- Tells a mill's controller where a slide's home is, by breaking the beam of a slotted light switch.
- Datum: the lower edge of the moving head's rear face.
- Head: M3 threads 4 and 12 above the edge, one over the other. A recess for a guide block begins 6 beside them, on the side away from the switch.
- Switch: fixed on the slide's bed. Its slot is 5 wide, centred 10.5 beside the threads, and runs along the travel. It is open at the top, 2 below the edge; its floor is 9 below.
- The beam must break when the switch's middle is 9 behind the face; the head can then go 2 further.
- No load but vibration and chips. 200 a year.

A thin blade has to stand square to the head and hang into a slot below it. One bend in 1 mm DC01 sheet does that. At 200 a year it is cut on the laser and bent without a special tool, then blackened.

The blade projects 9 mm, so its edge reaches the beam 2 mm before the end of travel. One millimetre thick in a 5 mm slot, it has 2 mm free on each side.

The piece is 23 mm high. It starts 7 mm below the head's edge, which puts 5 mm of blade into the slot and leaves 2 mm above its floor. The foot is 16 mm wide and ends 5 mm past the screws, just short of the recess.

Two M3 holes, 8 mm apart, keep the blade from turning. The bend has an inside radius of 1 mm.

The model, in CadQuery:

```python
"""Z flag.

The origin lies on the head's rear face, 7 below its lower edge, at the blade's side away from the screws.
x points from the screws toward the blade, y up, z backward out of the face.
"""

import cadquery as cq

FLAG_T, FLAG_W, FLAG_BLADE, FLAG_EDGE = 1, 23, 9, 5
Z_FLAG_FOOT, Z_FLAG_HOLES = 16, (11, 19)

CLEARANCE = {3: 3.4, 4: 4.5, 5: 5.5, 6: 6.6, 8: 9}

width = FLAG_W
foot = Z_FLAG_FOOT

flag = (
    cq.Workplane("XZ")
    .moveTo(-foot, 0)
    .lineTo(-2 * FLAG_T, 0)
    .tangentArcPoint((0, 2 * FLAG_T), relative=False)
    .lineTo(0, FLAG_BLADE)
    .lineTo(-FLAG_T, FLAG_BLADE)
    .lineTo(-FLAG_T, 2 * FLAG_T)
    .tangentArcPoint((-2 * FLAG_T, FLAG_T), relative=False)
    .lineTo(-foot, FLAG_T)
    .close()
    .extrude(-width)
)

# Clearance holes for the screws
screws = (
    cq.Workplane("XY")
    .pushPoints([(FLAG_EDGE - foot, y) for y in Z_FLAG_HOLES])
    .circle(CLEARANCE[3] / 2)
    .extrude(FLAG_T)
)

result = flag.cut(screws)
```
